Near each end of a busway section the five bars spread to 18 mm pitch. This part stands in each of the four gaps there and keeps the bars apart, even when fire has softened the copper.

- Four bars, with 1 mm of tape, are 8 mm thick and 152 mm high overall, with 3 mm corner radii. The gaps between them are 10 mm.
- The fourth gap, from a taped bar to the bare earth bar, is 11 mm. 
- Measured back from the end of the tape, the bars are straight for 23 mm. Beyond the tape they are bare and live, up to 1,000 V.
- Creepage between bare bars must be at least 14 mm.
- A 50 kA fault can press a bar on it with 46 kN/m, taken over 100 mm: 4.6 kN.
- The bars may reach an estimated 550 °C.
- 8,000 a year, all alike.

Heat, voltage and squeezing all point to alumina, which keeps its shape at 550 °C and is strongest in compression. The fault load is small for it: 4,600 N over 18 x 146 mm of flat bar is 1.8 MPa.

The web is 9.6 mm thick, leaving 0.2 mm on each face for fire cement in the 10 mm gaps. In the 11 mm gap the same part is cemented to the taped bar only.

Cement may crumble, so lips reaching 1.8 mm over the taped bars' edges stop it dropping through a level section. The lips' undersides slope to clear the bars' rounded corners.

Its 18 mm length fits the straight part of the bars and leaves 4 mm of tape showing. The surface path between taped bars is then 1 + 4 + 10 + 4 + 1 = 20 mm. Flush with the tape's end it would be only 12 mm.

It is dry-pressed along that length and fired.

CAD program (OpenSCAD, mm):

```openscad
// Separator.

$fn = 96;

BAR_T = 6;
BAR_H = 150;
BLADE_PITCH = 18;
WRAP_T = 1;  // ten layers of mica tape
STACK_PITCH = BAR_T + 2 * WRAP_T;
SPREAD = BLADE_PITCH - STACK_PITCH;
SEPARATOR_L = 18;
SEPARATOR_H = 156;
SEPARATOR_LIP = 2;
CEMENT = 0.2;  // on each face of a separator

web = SPREAD / 2 - CEMENT;

module profile() {
    lip = web + SEPARATOR_LIP;
    lip_z = BAR_H / 2 + SEPARATOR_LIP;
    polygon([
        [web, -BAR_H / 2], [web, BAR_H / 2],
        [lip, lip_z], [lip, SEPARATOR_H / 2],
        [-lip, SEPARATOR_H / 2], [-lip, lip_z],
        [-web, BAR_H / 2], [-web, -BAR_H / 2],
        [-lip, -lip_z], [-lip, -SEPARATOR_H / 2],
        [lip, -SEPARATOR_H / 2], [lip, -lip_z]
    ]);
}

module separator() {
    rotate([90, 0, 90])
        linear_extrude(height = SEPARATOR_L, center = true)
            profile();
}

separator();
```
